This beam holds two rubber blades behind a floor scrubber and gathers water for the suction hose. Datum: the hose's axis at floor level, x rearward. Both blades span 686 mm, stand 75 mm high from the floor and bow rearward. The front one is 3 mm thick, its inner face on a 940 mm radius through x −20; the rear one is 4 mm thick, on 630 mm through x +20. A 624 mm long wedge between them is drawn up by M6 screws at x −38, ±235 across. The beam hangs under a plate at height 89, which has a 42 mm wide slot for the hose's stub, from the studs of M8 knobs at x −22, ±135. A 38 mm hose cuff fits on up to height 114. M8 castor stems stand at x +40, ±185. It meets 11 kPa of suction, detergent and snags of up to 800 N; 2,000 a year.

Curved walls, a hose stub and six fixing points in one stiff piece suit a die casting, and the yearly number justifies the die. A380 fills 4 mm walls well, and powder coat protects it.

The section is an inverted channel from 40 to 79 mm above the floor. Its walls follow the blades' outer faces, so the wedge can press each blade against metal along most of its length. The ends are open, and the blades project about 5 mm past them.

Inner and outer faces all widen downward, mostly by 1°. One die half leaves upward and the other downward, without slides.

The stub has a 31 mm bore. Bosses 10 mm high meet the plate at the knobs, and 8 mm thick lugs carry the castors; their M8 holes are drilled and tapped afterwards. The web also has a slot near each tip.

The model, in CadQuery:

```python
"""Squeegee beam. x runs rearward, with the hose's axis at x = 360; z = 0 is the floor."""

import math
import cadquery as cq

DRAFT = 1


def both(points):
    """Each point (a, b), and its twin at (a, -b)."""
    return [(a, side * b) for a, b in points for side in (1, -1)]


BEAM_Z = (40, 79)
BEAM_T = 4
BEAM_Y = 338
BEAM_WINDOW = (286, 310, 6)
FRONT_ARC, REAR_ARC = (340, 940, 3), (380, 630, 4)  # each blade's face toward the slot: its x in the middle, its radius; and the blade's thickness
STUB_X, STUB_D, STUB_BORE, STUB_TOP = 360, 38, 31, 114
CARRIER_Z = 89
KNOBS, WING_NUTS = both([(338, 135)]), both([(322, 235)])
TRAILERS = both([(400, 185)])
TRAILER_ARM = (24, 8)
CLEAR = {3: 3.4, 3.9: 4.5, 4: 4.5, 5: 5.5, 6: 6.6, 8: 9}


def level(z):
    return cq.Workplane("XY", origin=(0, 0, z))


def polygon(points, radius):
    """A closed outline with rounded corners."""
    return cq.Sketch().polygon([*points, points[0]]).vertices().fillet(radius)


def arc_x(arc, out, y):
    """The x at y of a curve that lies out behind a blade's face."""
    x, r, _ = arc
    return x - r + math.sqrt((r + out) ** 2 - y * y)


def disc(arc, out, spread, top, low):
    """A round slab about a blade's centre, which grows by spread from top to low."""
    x, r, _ = arc
    return (
        cq.Workplane("XZ", origin=(x - r, 0, 0))
        .polyline([(0, low), (-(r + out + spread), low), (-(r + out), top), (0, top)])
        .close()
        .revolve(360, (0, 0), (0, 1))
    )


def crescent(front, rear, half, top, low):
    """The body between the two blades' curves, moved out by front and rear; it widens downward by DRAFT."""
    spread = (top - low) * math.tan(math.radians(DRAFT))
    ends = (
        cq.Workplane("YZ")
        .polyline([(-half - spread, low), (half + spread, low), (half, top), (-half, top)])
        .close()
        .extrude(500)
    )
    return (
        disc(REAR_ARC, rear, spread, top, low)
        .cut(disc(FRONT_ARC, -front, -spread, top, low))
        .intersect(ends)
    )


def beam_window(side, z0, z1):
    """A slot in the web near a tip, which the wedge closes from below."""
    a, b = [
        cq.Vector((arc_x(FRONT_ARC, 0, y) + arc_x(REAR_ARC, 0, y)) / 2, side * y, z0)
        for y in BEAM_WINDOW[:2]
    ]
    return (
        cq.Workplane(cq.Plane(origin=(a + b) * 0.5, xDir=b - a, normal=(0, 0, 1)))
        .slot2D((b - a).Length, BEAM_WINDOW[2])
        .extrude(z1 - z0, taper=-DRAFT)
    )


(low, top), front, rear, half = BEAM_Z, FRONT_ARC[2], REAR_ARC[2], TRAILER_ARM[0] / 2
lugs = [(296, 315, *sorted((side * (BEAM_Y - 1), side * (BEAM_Y - 30)))) for side in (1, -1)]

# outside
beam = crescent(front + BEAM_T, rear + BEAM_T, BEAM_Y, top, low)
for x0, x1, y0, y1 in lugs:
    outline = polygon([(x0 - 6, y0), (x1, y0), (x1, y1), (x0 - 6, y1)], 3)
    beam = beam.union(level(top - 1).placeSketch(outline).extrude(low - top + 1, taper=-DRAFT))
for x, y in TRAILERS:
    u0, u1 = arc_x(REAR_ARC, 0, y) - 2 * half, x + half
    beam = beam.union(
        level(top).center((u0 + u1) / 2, y).slot2D(u1 - u0, 2 * half).extrude(low - top, taper=-DRAFT)
    )
beam = beam.union(
    level(STUB_TOP).center(STUB_X, 0).circle(STUB_D / 2).extrude(top - 1 - STUB_TOP, taper=-0.5)
).union(
    level(CARRIER_Z).pushPoints(KNOBS).circle(16 / 2).extrude(top - 1 - CARRIER_Z, taper=-2)
)

# room
beam = beam.cut(crescent(front, rear, BEAM_Y + 3, top - BEAM_T, low - 1))
for _, x1, y0, y1 in lugs:
    outline = polygon(
        [(x1 - 3, y0 + 3), (x1 - 3, y1 - 3)]
        + [(arc_x(REAR_ARC, rear + BEAM_T + 1, y), y) for y in (y1 - 3, y0 + 3)],
        1,
    )
    beam = beam.cut(level(top - 5).placeSketch(outline).extrude(low - 1 - (top - 5), taper=-DRAFT))
for x, y in TRAILERS:
    outline = polygon(
        [(x + 20, y - 20), (x + 20, y + 20)]
        + [(arc_x(REAR_ARC, rear + BEAM_T + 2, v), v) for v in (y + 20, y - 20)],
        1,
    )
    z = top - TRAILER_ARM[1]
    beam = beam.cut(level(z).placeSketch(outline).extrude(low - 1 - z, taper=-DRAFT))
for side in (1, -1):
    beam = beam.cut(beam_window(side, top + 1, top - BEAM_T - 1))

# bore and screw holes
beam = (
    beam.cut(
        level(STUB_TOP + 1).center(STUB_X, 0).circle(STUB_BORE / 2).extrude(top - 8 - STUB_TOP, taper=-0.5)
    )
    .cut(level(top + 1).pushPoints(WING_NUTS).circle(CLEAR[6] / 2).extrude(-7, taper=-1))
    .cut(level(top - 10).pushPoints(KNOBS + TRAILERS).circle(8 / 2).extrude(CARRIER_Z + 1 - (top - 10)))
)

result = beam
```
